Please design the pivot for a drone arm that folds by hand. Heights count from the middle of the joint.

The pin stands vertical and passes two fork eyes with 6.02 mm holes, from 15 to 22.5 mm above and below the middle. Between them a knuckle turns on two plain bushes with 6.02 mm bores, with a 1 mm fibre friction washer between it and each eye. Under the lower eye lie a 1.6 mm washer and a stack of disc springs, 12.5 mm across with 6.2 mm bores; the stack ends at -27.05 when it is set. On the upper eye lies a 1.2 mm washer for M5, and on that an M5 locknut, 6.2 mm high.

The nut sets the springs to 1300 N, and must be able to tighten further as the friction washers wear. In flight the lower eye also pushes sideways with about 1 kN. The joint gets wet. We build 300 aircraft a year with four such joints each.

The nut must pull on the springs and never on a shoulder, and that sets the lengths. The shank is 49 mm long from the head, so it ends at 21.95, about half a millimetre inside the upper eye. Beyond it come a relief and an M5 thread, 9.5 mm together, which reach 1.5 mm past the locknut.

The pin is turned from 42CrMo4 and nickel-plated against rust. Its shank of 5.96 mm runs freely in the 6.02 mm holes. The side load acts about 5 mm from where the bush holds the pin: 1000 N x 5 mm / 20.8 mm3 = 240 MPa, well within this steel. The weakest section in tension is the 3.8 mm relief, with 1300/11.3 = 115 MPa.

The head is 11 mm across and 3 mm high, enough to seat the springs' inner edge. A slot of 1.5 mm across it takes a screwdriver while the nut is turned.

The part in build123d (millimetres):

```python
"""Hinge pin, drawn upside down: z = 0 is where its head bears on the springs, at -27.05 in the joint, and the thread points down here but up there."""

from build123d import *

PIVOT_D = 6
HINGE_PIN_HEAD, HINGE_PIN_HEAD_H, HINGE_PIN_THREAD, HINGE_PIN_RELIEF, HINGE_PIN_SLOT = 11, 3, 9.5, (3.8, 1.6), (1.5, 1.4)
HINGE_PIN_L = 49  # the shank ends inside the fork, so that the locknut sets the disc springs
HANG = (Align.CENTER, Align.CENTER, Align.MAX)


def lathed(points, axis=Axis.Z):
    """A round body from (radius, place along the axis) points."""
    with BuildPart() as body:
        with BuildSketch(Plane.XZ):
            Polygon(*(points if axis == Axis.Z else [(x, r) for r, x in points]), align=None)
        revolve(axis=axis)
    return body.part


def hinge_pin_profile():
    """From the M5 end, which takes the locknut, to the head on z = 0."""
    r, head, end, neck = PIVOT_D / 2 - 0.02, HINGE_PIN_HEAD / 2, -HINGE_PIN_L - HINGE_PIN_THREAD, -HINGE_PIN_L - HINGE_PIN_RELIEF[1]
    return [(1.9, end), (2.5, end + 0.6), (2.5, neck), (HINGE_PIN_RELIEF[0] / 2, neck), (HINGE_PIN_RELIEF[0] / 2, -HINGE_PIN_L), (r - 0.2, -HINGE_PIN_L), (r, 0.2 - HINGE_PIN_L), (r, 0),
            (head, 0), (head, HINGE_PIN_HEAD_H - 0.5), (head - 0.5, HINGE_PIN_HEAD_H)]


with BuildPart() as pin:
    add(lathed([(0, -HINGE_PIN_L - HINGE_PIN_THREAD), *hinge_pin_profile(), (0, HINGE_PIN_HEAD_H)]))
    with Locations((0, 0, HINGE_PIN_HEAD_H)):
        Box(20, *HINGE_PIN_SLOT, align=HANG, mode=Mode.SUBTRACT)

result = pin.part
```
